- A hollow shoulder shaft turns in two ball bearings. This part keeps their inner rings apart and turns with them.
- Datum: the inward face of the larger bearing.
- Larger bearing: 25 × 37 × 7, inner ring 28.8 across at its edge.
- Smaller bearing: 20 × 32 × 7, facing the datum at 53 mm, inner ring 23.8 across.
- Shaft: 25 mm across for the first 3 mm, then 20 mm.
- The first 13 mm lies in a cheek with a 33.5 mm bore; the rest is in the open between two cheeks.
- Axial load: up to 300 N from the worm wheel on the same shaft.
- Dust, no water.
- Two a year.

The load is light, so 6061 turned from bar will do. The length is 53 mm, face to face between the rings.

The outside is 30 mm, which leaves 1.75 mm all round in the cheek's bore. At full diameter the ends would reach beyond the inner rings. Each end therefore has a nose 0.5 mm long, 28.5 mm across at the larger bearing and 23.5 mm at the smaller, which touches the inner ring only. The smaller nose carries 300 N on about 97 mm², or 3 MPa.

Inside, the bore is 25.1 mm for most of the length, to pass over the shaft's step. Only the last 4 mm closes to 20.1 mm, and that centres the tube on the thinner part of the shaft.

The model, in FreeCAD:

```python
"""Shoulder hub, along z. The datum, the larger bearing's inward face, is at z = 9; the smaller bearing's face is at z = 62."""

import FreeCAD as App
import Part
from FreeCAD import Vector

B6804 = (20, 32, 7)
B6805 = (25, 37, 7)
EDGE = 0.3
BRACKET_W = 84
BRACKET_GAP = 40
HUB_D = 30
WHEEL_SHIM = (20, 28, 1.5)
RETAINER_T = 2


def contour(profile):
    """(radius, z) round a turned piece, from corners (diameter, z) or (diameter, z, chamfer)."""
    corners, points = [Vector(p[0] / 2, 0, p[1]) for p in profile], []
    for k, (p, here) in enumerate(zip(profile, corners)):
        beside = (corners[k - 1], corners[(k + 1) % len(corners)])
        points += [here + (other - here).normalize() * p[2] for other in beside] if len(p) > 2 else [here]
    return points


def half_section(profile):
    points = contour(profile)
    return Part.Face(Part.makePolygon(points + points[:1]))


CHEEK_X, FAR_SEAT = BRACKET_W / 2, -BRACKET_GAP / 2 - B6804[2]
RING_20, RING_25, SEAT_END = 23.5, 28.5, RETAINER_T + B6804[2]  # shoulders that touch an inner ring only
WHEEL_FROM = CHEEK_X - FAR_SEAT + WHEEL_SHIM[2]
HUB_END = WHEEL_FROM - WHEEL_SHIM[2] - B6804[2]
HUB_PROFILE = [(B6805[0] + 0.1, SEAT_END, EDGE), (RING_25, SEAT_END), (RING_25, SEAT_END + 0.5), (HUB_D, SEAT_END + 0.5), (HUB_D, HUB_END - 0.5, EDGE), (RING_20, HUB_END - 0.5), (RING_20, HUB_END),
               (B6804[0] + 0.1, HUB_END, EDGE), (B6804[0] + 0.1, HUB_END - 4, 1), (B6805[0] + 0.1, HUB_END - 4)]

result = half_section(HUB_PROFILE).revolve(Vector(0, 0, 0), Vector(0, 0, 1), 360)
Part.show(result)
```
